A quarter-turn water valve needs its closing element: a ball held only between two soft seats and turned from above.

- Chamber: 38 mm inside diameter.
- Seats: one on each side along the pipe, 24 mm bore. Each seals on a ring between 25.1 and 27 mm in diameter, which must meet unbroken sphere both open and shut.
- Passage: straight, as wide as the seats allow.
- Drive: a stem tang 4 mm thick and 13.2 mm long, ending 14.9 mm above the ball's centre. It turns the ball through 90° with up to 4 N m, and lies along the pipe when shut.
- When shut, the ball must be free to slide 0.2 mm along the pipe under 1.3 kN.
- Water to 90 °C; months at rest.
- 200,000 a year.

The bore takes the seats' full 24 mm, and the sphere is 37.5 mm, which leaves 0.25 mm all round in the chamber. The size is needed: at 34 mm the bore's rims would meet the 45° line and leave no sealing band.

The rims would scrape the seats, so they are rounded by 0.3 mm, tangent to the sphere. Full sphere then starts at asin(12.3 / 18.45) = 41.8° from the bore's axis, a ring of 25.0 mm. Shut, it ends at 48.2°, or 28.0 mm. Both seat rings fit between.

The slot crosses the bore, so it lies along the pipe when shut and lets the ball slide on the tang. It is 4.1 mm wide and open at both ends for a plain milling pass. Its floor, 14.5 mm up, clears the tang by 0.4 mm and leaves 2.5 mm above the bore.

CW617N brass hollow bar saves drilling. Bore and sphere are turned in one chucking, then the ball is polished and chrome plated for low friction.

The model, in CadQuery:

```python
"""Ball. The bore lies along X; the slot crosses it, so that the shut ball can float against a seat."""

import math

import cadquery as cq

EDGE = 0.3
BALL_D, BORE = 37.5, 24  # shut or open, the rims of the bore lie clear of the bands that seal
SLOT_W, SLOT_Z = 4.1, 14.5

# The rims that wipe the seats run tangent into the sphere
rim_y = BORE / 2 + EDGE
rim_x = math.sqrt((BALL_D / 2 - EDGE) ** 2 - rim_y**2)
scale = (BALL_D / 2) / (BALL_D / 2 - EDGE)
tangent_x, tangent_y = rim_x * scale, rim_y * scale

ball = (
    cq.Workplane("XY")
    .moveTo(-rim_x, BORE / 2)
    .lineTo(rim_x, BORE / 2)
    .threePointArc((rim_x + EDGE, rim_y), (tangent_x, tangent_y))
    .threePointArc((0, BALL_D / 2), (-tangent_x, tangent_y))
    .threePointArc((-rim_x - EDGE, rim_y), (-rim_x, BORE / 2))
    .close()
    .revolve(360, (0, 0, 0), (1, 0, 0))
)

slot = cq.Workplane("XY").workplane(offset=SLOT_Z).rect(SLOT_W, BALL_D).extrude(BALL_D / 2)

result = ball.cut(slot)
```
